- The part holds the fixed shaft of a rear hub motor and joins it to two suspension arms and a damper.
- Datum: x outward from the robot's centre plane, z up from the ground, v rearward from the shaft's axis.
- Shaft: 14 mm, along x at z 70, v 0. A notch 20.4 mm long, centred on x 110.5, leaves a flat 5.7 mm behind the axis.
- A steel plate, 20 x 30 x 5 mm, lies on that flat. It has M4 clearance holes at x 106 and 115, z 60 and 80.
- Arms: lengthwise pivots at x 110.5, z 47 and 97, in forks open from v -15.1 to 11.1. Two bushes per pivot, 8 x 10 mm, 1 mm flanges.
- Damper eye: 5.8 mm wide, at x 116, z 108, on a 5 x 10 mm shoulder screw with an M4 end.
- The wheel's hub begins at x 128.5.
- Loads: 300 N up at x 156, and 10 N m of motor torque about the shaft.
- 200 a year, outdoors.

Motor torque decides the middle of this part. The shaft sits in a 14 mm reamed bore, and the plate on its flat stops it from turning.

- The bed under the plate lies 5.4 mm from the axis, 0.3 mm below the flat. The plate therefore presses on the shaft and not on the block.
- The flat is 8 mm wide, so 10 N m pries at the plate with 10 / 0.004 = 2.5 kN. Four M4 screws at 2 N m clamp with about 2.5 kN each.
- The screws thread into the block. Only 1 mm of metal is left between each thread and the bore, which is the tight spot.
- The block is 24 mm thick to fill the arms' forks with the bush flanges, and 20.5 mm wide, about as long as the shaft's notch.
- A 6 mm slot at the top takes the damper eye, so its screw bears on both sides.

I mill it from 6061 and anodise it. The bore is reamed first, then profile and pivot holes are cut in one set-up.

The model, in OpenSCAD:

```openscad
// Rear left upright.

$fn = 96;

TYRE_D = 140;
AXLE_Z = TYRE_D / 2;
LEAD_IN = 0.4;  // chamfer at the mouth of a fitted hole
ARM_GAP = 50;
OUTER_LOW = [110.5, 47];
OUTER_UP = [OUTER_LOW[0], OUTER_LOW[1] + ARM_GAP];
BLOCK_V = [-14, 10];  // the block's two faces
BLOCK_T = BLOCK_V[1] - BLOCK_V[0];
BOSS_R = 8.5;
BUSH_D = 10;
EYE_LOW = [116, 108];
EYE_W = 6;
EYE_PIN = 5;
EYE_ROOM = 5.5;
SHOULDER_L = 10;
SHOULDER_SUNK = 1.5;  // the shoulder screw passes the rear cheek, at +v, and seats this deep in the forward one
SHOULDER_V = -EYE_W / 2 - SHOULDER_SUNK;
CHEEK_V = SHOULDER_V + SHOULDER_L - 0.1;
UPRIGHT_X = [100.5, 121];
CLAMP_X = 110.5;
CLAMP_PITCH = [9, 20];
CLAMP_SIZE = [20, 30];
CLAMP_GAP = 0.3;
STUB_D = 14;
STUB_FLAT = 5.7;
eps = 0.01;

// Stands children on the x-z plane at y = v; their z runs toward -y.
module across(v) {
    translate([0, v, 0]) rotate([90, 0, 0]) children();
}

module disc(p, r) {
    translate(p) circle(r);
}

// A bush's hole through the block, chamfered at both mouths.
module bush_hole() {
    r = BUSH_D / 2;
    rotate_extrude()
        polygon([
            [0, -eps], [r + LEAD_IN + eps, -eps], [r, LEAD_IN],
            [r, BLOCK_T - LEAD_IN], [r + LEAD_IN + eps, BLOCK_T + eps], [0, BLOCK_T + eps]
        ]);
}

// The corner of an upright that is slotted for the damper's lower eye.
module eye_step() {
    way = EYE_LOW - OUTER_UP;
    translate(EYE_LOW) rotate(atan2(way[1], way[0]))
        translate([-EYE_ROOM, -20]) square([15, 40]);
}

// Slots a block for the damper's eye, and lowers the rear cheek, at +v, under the screw's head.
module clevis_cut() {
    across(BLOCK_V[1] + eps) linear_extrude(BLOCK_V[1] - CHEEK_V + eps) eye_step();
    across(EYE_W / 2) linear_extrude(EYE_W) eye_step();
    across(SHOULDER_V + SHOULDER_L) translate(EYE_LOW) cylinder(d = EYE_PIN, h = SHOULDER_L);
    across(SHOULDER_V + eps) translate(EYE_LOW) cylinder(r = 2, h = BLOCK_T);  // tapped M4
}

module rear_upright_outline() {
    inner = UPRIGHT_X[0];
    outer = UPRIGHT_X[1];
    hull() {
        disc(OUTER_LOW, BOSS_R);
        disc([outer - 3, AXLE_Z - 13], 3);
        disc(EYE_LOW, outer - EYE_LOW[0]);
        disc(OUTER_UP, BOSS_R);
        disc([inner + 3, AXLE_Z + 13], 3);
        disc([inner + 3, AXLE_Z - 13], 3);
    }
}

module upright() {
    difference() {
        across(BLOCK_V[1]) linear_extrude(BLOCK_T) rear_upright_outline();
        for (p = [OUTER_LOW, OUTER_UP])
            across(BLOCK_V[1]) translate(p) bush_hole();
        clevis_cut();
    }
}

difference() {
    upright();

    // the clamp's bed lies below the shaft's flat
    across(BLOCK_V[1] + eps)
        linear_extrude(BLOCK_V[1] - STUB_FLAT + CLAMP_GAP + eps)
            translate([CLAMP_X, AXLE_Z]) square([30, CLAMP_SIZE[1] + 1], center = true);

    translate([CLAMP_X, 0, AXLE_Z]) rotate([0, 90, 0])
        cylinder(d = STUB_D, h = 30, center = true);

    for (sx = [-1, 1], sz = [-1, 1])
        across(0)
            translate([CLAMP_X + sx * CLAMP_PITCH[0] / 2, AXLE_Z + sz * CLAMP_PITCH[1] / 2])
                cylinder(d = 4, h = 2 * BLOCK_T, center = true);  // tapped M4
}
```
